One shaft must turn the three blades of a 600 V switch together and insulate them from each other. Datum: the left blade's plane, x to the right along the axis.

The blades stand at x 0, 75 and 150. Each is copper, 4 thick and 32 wide, reaches 93 mm from the axis and has a 6 mm hole 8 mm from the axis. A heel at its root reaches 44 mm from the axis, 75 to 116 degrees round from the blade. They must sit fast for life.

The shaft lies in half-round saddles of 38.6 bore, in walls 2.5 thick, from 50 to 47.5 left and 17.5 to 20 right of each blade.

A steel cam drives it, from x 182.6 to 187.6. The cam has two sockets, 14 radially by 18.3 across, centred 19 mm from the axis on a line at right angles to the blades. The shaft's end passes a 62 mm hole at x 176 to 178. From x 179.2 on, the space within 10 mm of the axis is taken.

Each switching blow reaches about 125 N m, an estimate. It turns 48 degrees. 3,000 a year.

Insulated clamps on a steel shaft would mean many pieces between live parts. One moulding of glass-filled thermoset polyester, pressed round the three blades, holds and insulates them together. The resin fills each blade's 6 mm hole and locks it.

The body is 38 across, for the 38.6 saddles. The mould parts through the axis. Pockets from both sides leave a web of 12, so the thick bar cures more evenly. A hub of 43 and a boss surround each blade's root.

At the right end a flange of 61 passes the 62 mm hole and carries two dogs for the cam, 13 radially by 18 across. A blow of 125 N m puts 3.3 kN on each. Acting about 6.5 mm from the root, it bends the dog with some 30 MPa. That is a real load for this resin, so the roots have fillets of 3.5 and the dogs need a test under repeated blows.

The part in CadQuery (millimetres):

```python
"""Rotor."""

from math import cos, radians, sin, tan
import cadquery as cq

POLE_X = 180
POLE_PITCH = 75
POLES = 3
DRAFT, PLAY = 1, 0.3
BLADE_T = 4
BLADE_W = 32
BLADE_L = 93
HEEL_R, HEEL, HEEL_CORNER = 44, (75, 116), (36, 126)
ROTOR_D, COLLAR_D, ROTOR_START, BOSS_D, BOSS_L, BOSS_OFF = 38, 42, -53, 18, 44, 12
ROTOR_POCKETS = (-13, 3)
ROTOR_CORE, FLANGE_D = 12, 61  # the web between the pockets, and the flange that carries the dogs
DOG = (18, 13)
DOG_AT = 19
DOG_CORNER = 3
DOG_FILLET = 3.5
BLADE_HUB = (43, 12)
COVER_X = 356
CAM_X = 362.6
CAM_T = 5
TIP_X = 359.2


def polar(r, angle):
    return r * cos(radians(angle)), r * sin(radians(angle))


def drafted(x0, x1, y0, y1, z0, z1):
    """A block with these sizes at z1, which widens toward z0 by the draft."""
    high = abs(z1 - z0)
    grow = 2 * high * tan(radians(DRAFT))
    plane = cq.Plane(((x0 + x1) / 2, (y0 + y1) / 2, z0), (1, 0, 0), (0, 0, z1 - z0))
    return cq.Workplane(plane).rect(x1 - x0 + grow, y1 - y0 + grow).extrude(high, taper=DRAFT)


def boss(at, d, z0, z1):
    """A round boss or core pin, d across at z1, which widens toward z0 by the draft."""
    high = abs(z1 - z0)
    return cq.Workplane(
        obj=cq.Solid.makeCone(
            d / 2 + high * tan(radians(DRAFT)), d / 2, high, cq.Vector(*at, z0), cq.Vector(0, 0, z1 - z0)
        )
    )


def make_blade(x):
    """Along z from the rotor's axis, at x."""
    half = BLADE_W / 2
    points = [
        polar(HEEL_R, HEEL[1]),
        polar(*HEEL_CORNER),
        polar(12, 142),
        polar(12, 220),
        (4, -half),
        (BLADE_L, -half),
        (BLADE_L, half),
        (12, half),
        polar(24, HEEL[0]),
        polar(HEEL_R, HEEL[0]),
    ]
    blade = (
        cq.Workplane("ZY", origin=(x, 0, 0))
        .polyline(points)
        .threePointArc(polar(HEEL_R, sum(HEEL) / 2), points[0])
        .close()
        .extrude(BLADE_T / 2, both=True)
        .edges("|X")
        .fillet(2)
    )
    # the rotor's resin keys through this hole
    key = cq.Workplane("ZY", origin=(x, 0, 0)).center(8, 0).circle(3).extrude(BLADE_T, both=True)
    return blade.cut(key)


def rotor_hollows():
    """The left end's collar is cored from -z, the side away from the blades."""
    return [drafted(-48, -36, y, y + 10, -COLLAR_D / 2 - 1, 8) for y in ROTOR_POCKETS]


def dog_section():
    """Its long sides are drafted from the parting plane."""
    long, wide = DOG[0] / 2, DOG[1] / 2
    tip = wide - long * tan(radians(DRAFT))
    return (
        cq.Sketch()
        .polygon([(wide, 0), (tip, long), (-tip, long), (-wide, 0), (-tip, -long), (tip, -long), (wide, 0)])
        .vertices(">Y or <Y")
        .fillet(DOG_CORNER)
        .reset()
    )


def rotor_body():
    """Along x, with a hub and a boss for each blade along z."""
    r, end, cover = ROTOR_D / 2, TIP_X - 0.7 - POLE_X, COVER_X - POLE_X
    pockets = [(k * POLE_PITCH + x, 4.5, y) for k in range(POLES) for x in (-39, -26.5) for y in ROTOR_POCKETS][2:]
    pockets += [(k * POLE_PITCH + x, half, -5) for k in range(POLES) for x, half in ((-11.5, 4.5), (11.5, 4.5), (22.5, 1.5))][:-1]  # single ones beside the hubs and between neighbouring saddle walls
    bands = [(k * POLE_PITCH + x, d / 2, wide / 2) for k in range(POLES) for x, d, wide in ((-41.5, COLLAR_D, 9), (0, *BLADE_HUB))]
    collars = [point for x, big, half in bands for point in ((x - half - 0.5, r), (x - half, big), (x + half, big), (x + half + 0.5, r))]
    body = (
        cq.Workplane("XZ")
        .polyline([(ROTOR_START, 0), (ROTOR_START, r), *collars, (cover - 3.5, r), (cover - 3, FLANGE_D / 2), (end, FLANGE_D / 2), (end, 0)])
        .close()
        .revolve(360, (0, 0, 0), (1, 0, 0))
    )

    # draft on both ends
    slope = COLLAR_D * tan(radians(DRAFT))
    ends = (
        cq.Workplane("XZ")
        .polyline([(ROTOR_START, 0), (ROTOR_START + slope, -COLLAR_D), (end - slope, -COLLAR_D), (end, 0), (end - slope, COLLAR_D), (ROTOR_START + slope, COLLAR_D)])
        .close()
        .extrude(COLLAR_D, both=True)
    )
    body = body.intersect(ends)

    # dogs that plug into the cam, with full fillets at the root
    section = dog_section()
    dogs = (
        cq.Workplane("YZ", origin=(end - 1, 0, 0))
        .placeSketch(*[section.moved(cq.Location((y, 0, 0))) for y in (DOG_AT, -DOG_AT)])
        .extrude(CAM_X + CAM_T - PLAY - POLE_X - (end - 1))
    )
    body = (
        body.union(dogs)
        .edges()
        .filter(lambda e: abs(e.Center().x - end) < 1 and 1 < abs(e.Center().z) < DOG[0] / 2 + 1)
        .fillet(DOG_FILLET)
    )

    for x, half, y in pockets:
        for s in (-1, 1):
            body = body.cut(drafted(x - half, x + half, y, y + 10, s * (r + 3), s * ROTOR_CORE / 2))
    for hollow in rotor_hollows():
        body = body.cut(hollow)
    for k in range(POLES):
        body = body.union(boss((k * POLE_PITCH, -BOSS_OFF), BOSS_D - 1.5, 0, BOSS_L))
    return body


rotor = rotor_body()
for k in range(POLES):
    rotor = rotor.cut(make_blade(k * POLE_PITCH))

result = rotor
```
